- Job: carry a camera turret under a drone's body on four rubber mounts, and stop it if it sways too far.
- Datum: the turret's axis and the wing's chord plane; heights are below that plane unless stated.
- Skin: 0.8 mm, with a 90.6 mm hole. Its outside lies at 30 mm on the axis and 26 mm at the hole's front. Behind it, hatch frames leave a circle of 101 mm.
- Deck: underside 12.7 mm above the plane, with four 6.2 mm driver holes over the mounts.
- Mounts: 10 mm across and 10 mm long, on a 72 mm circle at 45°. Each has an M3 socket 4 mm deep on top, and stiffness of 3.5 N/mm in shear and 16 N/mm along its axis.
- Turret: its flange, 96 mm across, is at 32 mm, and a cup 48 mm across rises through the middle.
- Load: 2.0 kg, centred 94 mm below the plane and hung sideways in hover.
- 60 a year; sun and rain outside.

In hover the mounts sag 19.6 / (4 × 3.5) = 1.4 mm. The load also hangs 67 mm beyond their middle and tilts the turret: each mount takes 19.6 × 67 / (4 × 25.5) = 12.9 N along its axis and gives 12.9 / 16 = 0.8 mm, so the flange's edge comes 0.8 × 48 / 25.5 = 1.5 mm nearer the wing. I allow 2 mm sideways and toward the wing before the seat stops the turret, so the mounts stay free under full load.

That sets the main sizes. The pockets are 14 mm across and 8 mm deep, the middle hole is 52 mm, and the flat face lies at 30 mm, 2 mm from the turret's flange.

The screws come from above, as the turret hides its mounts from below. Four hollow posts, 9.2 mm across, reach up to the deck and guide screw and driver. Each has a 5 mm floor, so an M3 × 8 screw enters its mount by 3 mm. The posts are glued to the deck, which shares the load with the skin.

Away from the wing the seat can't stop the turret, and with the mounts' rubber alone, 2.0 kg would fall off the drone if it tore. So a lanyard of 2 mm polyamide cord, rated 0.8 kN, ties the turret's cup to the rear left post. A 4 mm web on that post has a 3 mm eye, 35 mm above the seat's face. Round a bare post the cord would slip to the foot, below the cup's top, and let the cup out of its hole. The cord is tied through the left battery hatch with 3 mm of slack, so the 2 mm of sway stays free.

If all four mounts tear, the turret falls about 8 mm before the cord is tight. A knot halves the cord's strength to 400 N. At that load its 34 mm have stretched by some 10%, or 3.4 mm, and taken 400 × 3.4 / 2 = 680 N mm. The turret would then have fallen 13 mm, which brings only 19.6 × 13 = 255 N mm, so the cord holds. The cup stands 19 mm above the seat's face and stays in its hole.

I ask the turret's designer for the cord's other end: a 1 mm steel tab with a 3 mm hole, under the rear left one of the four M2.5 × 6 screws on the cup's top. That screw keeps 3 mm of thread. Without the tab the cord holds nothing, so the drone mustn't fly with the turret before the tab is on and the cord tied.

A 99 mm flange, about 2.5 mm thick, is glued behind the skin and follows its curve. Curved flange, deep pockets and tall posts in one piece suit PA12 printed from powder, and 60 a year don't pay for a mould.

The part in FreeCAD (millimetres):

```python
"""Turret seat. Bonded into the skin's hole, with a pocket for each isolator; their screws go in through four hollow posts, which reach up to the deck.
Here z points up from the chord plane and y aft; the turret's axis stands at x = 0, y = 102."""

import math
import FreeCAD as App
import Part
from FreeCAD import Vector

SWEEP = 20
BODY_CHORD = 413  # along the stream
BODY_HALF, NOTCH_HALF, NOSE_HALF = 236, 22, 6
COS, TAN = (f(math.radians(SWEEP)) for f in (math.cos, math.tan))
LOWER, UPPER = -1, 1
BODY_SHAPE = (85, 79, 73.5, 70.5, 72)  # 60 thick
SKIN = 0.8
LAND, BOND = 4, 0.15  # the flat on which the skins meet at the trailing edge; glue line
INSIDE = SKIN + BOND
SPAR_UP = 3.6
SLEEVE_D = 18
DECK_UP = SPAR_UP + SLEEVE_D / 2 + 0.1
FLANGE = 3.5
FRAME_DEPTH = 3.4
TURRET_AFT = 102
TURRET_NOTCH = 54
SEAT_D, SEAT_FACE, TURRET_PCD = 90, -30, 72
ISOLATOR, SWAY = (10, 10), 2  # the turret hangs on four rubber mounts, and has so much room before the seat stops it
SEAT_FLOOR = 5
KEY_WAY = 6.2
CUP_D = 48
LANYARD_WEB, LANYARD_EYE = (12, 4), (8.5, 35, 3)  # reach from the post's axis, and thickness; the eye's place from that axis and over the seat's face, and its bore
FAR = 100


def ordinate(shape, u):
    """Height of a surface over the chord line, at the fraction u * u of the chord."""
    s, n = u * u, len(shape) - 1
    return u * (1 - s) * sum(w * math.comb(n, k) * s ** k * (1 - s) ** (n - k) for k, w in enumerate(shape)) + SKIN * s


def surface_points(x, face, depth, end=0.94):
    """Points of one surface of the centre section at x, depth under the outside."""
    chord = (BODY_CHORD + max(NOTCH_HALF - abs(x), 0) * TAN) * COS  # square to the leading edge
    point = lambda u: Vector((chord - LAND) * u * u, ordinate(BODY_SHAPE, u), 0)
    points = []
    for k in range(17):
        u = math.sqrt(end) * k / 16
        way = (point(u + 1e-5) - point(u - 1e-5)).normalize()
        p = point(u) + Vector(way.y, -way.x, 0) * depth
        points.append(Vector(x, abs(x) * TAN + p.x / COS, face * (p.y if p.y > 0.05 else 0)))
    return points


def surface(points):
    curve = Part.BSplineCurve()
    curve.interpolate(Points=points, Parameters=[float(k) for k in range(len(points))])
    return curve.toShape()


def core_section(x, depth):
    """All of the airfoil at x that lies depth under its outside."""
    upper, lower = (surface_points(x, face, depth) for face in (UPPER, LOWER))
    return Part.Wire([surface(upper), Part.makeLine(upper[-1], lower[-1]), surface(lower)])


STATIONS = (-BODY_HALF, -NOTCH_HALF, -NOSE_HALF, NOSE_HALF, NOTCH_HALF, BODY_HALF)


def centre_core(depth):
    """The centre section, depth under its outside."""
    return Part.makeLoft([core_section(x, depth) for x in STATIONS], True, True)


def circle_of(diameter, count=4, start=45):
    return [(diameter / 2 * math.cos(math.radians(start + k * 360 / count)), diameter / 2 * math.sin(math.radians(start + k * 360 / count))) for k in range(count)]


depth, pocket = ISOLATOR[1] - SWAY, ISOLATOR[0] / 2 + SWAY
centre = Vector(0, TURRET_AFT, SEAT_FACE)

seat = Part.makeCylinder(TURRET_NOTCH - FLANGE - 1, FAR, Vector(0, TURRET_AFT, -FAR))
seat = seat.common(centre_core(INSIDE))
seat = seat.cut(centre_core(FRAME_DEPTH))
seat = seat.fuse(Part.makeCylinder(SEAT_D / 2, 10, centre)).removeSplitter()
seat = seat.cut(Part.makeCylinder(SEAT_D / 2 - 2, 20, centre + Vector(0, 0, 2.5)))
seat = seat.cut(Part.makeCylinder(CUP_D / 2 + SWAY, FAR, centre - Vector(0, 0, FAR / 2)))

# on the rear left post, for the cord that catches the turret if the rubber tears
web = Part.makeBox(*LANYARD_WEB, DECK_UP - 0.1 - SEAT_FACE - 2, Vector(0, -LANYARD_WEB[1] / 2, 2))
web = web.cut(Part.makeCylinder(LANYARD_EYE[2] / 2, 2 * LANYARD_WEB[1], Vector(LANYARD_EYE[0], -LANYARD_WEB[1], LANYARD_EYE[1]), Vector(0, 1, 0)))
web.Placement = App.Placement(centre + Vector(*circle_of(TURRET_PCD)[1], 0), App.Rotation(Vector(0, 0, 1), 135))
seat = seat.fuse(web).removeSplitter()

posts = [centre + Vector(x, y, 0) for x, y in circle_of(TURRET_PCD)]
for post in posts:
    seat = seat.fuse(Part.makeCylinder(pocket + 1.5, depth + 3, post))
    seat = seat.fuse(Part.makeCylinder(KEY_WAY / 2 + 1.5, DECK_UP - 0.1 - SEAT_FACE, post))
seat = seat.removeSplitter()
for post in posts:
    seat = seat.cut(Part.makeCylinder(pocket, depth, post))
    seat = seat.cut(Part.makeCylinder(1.7, FAR, post - Vector(0, 0, FAR / 2)))
    seat = seat.cut(Part.makeCylinder(KEY_WAY / 2, FAR, post + Vector(0, 0, depth + SEAT_FLOOR)))

result = seat.removeSplitter()
Part.show(result)
```
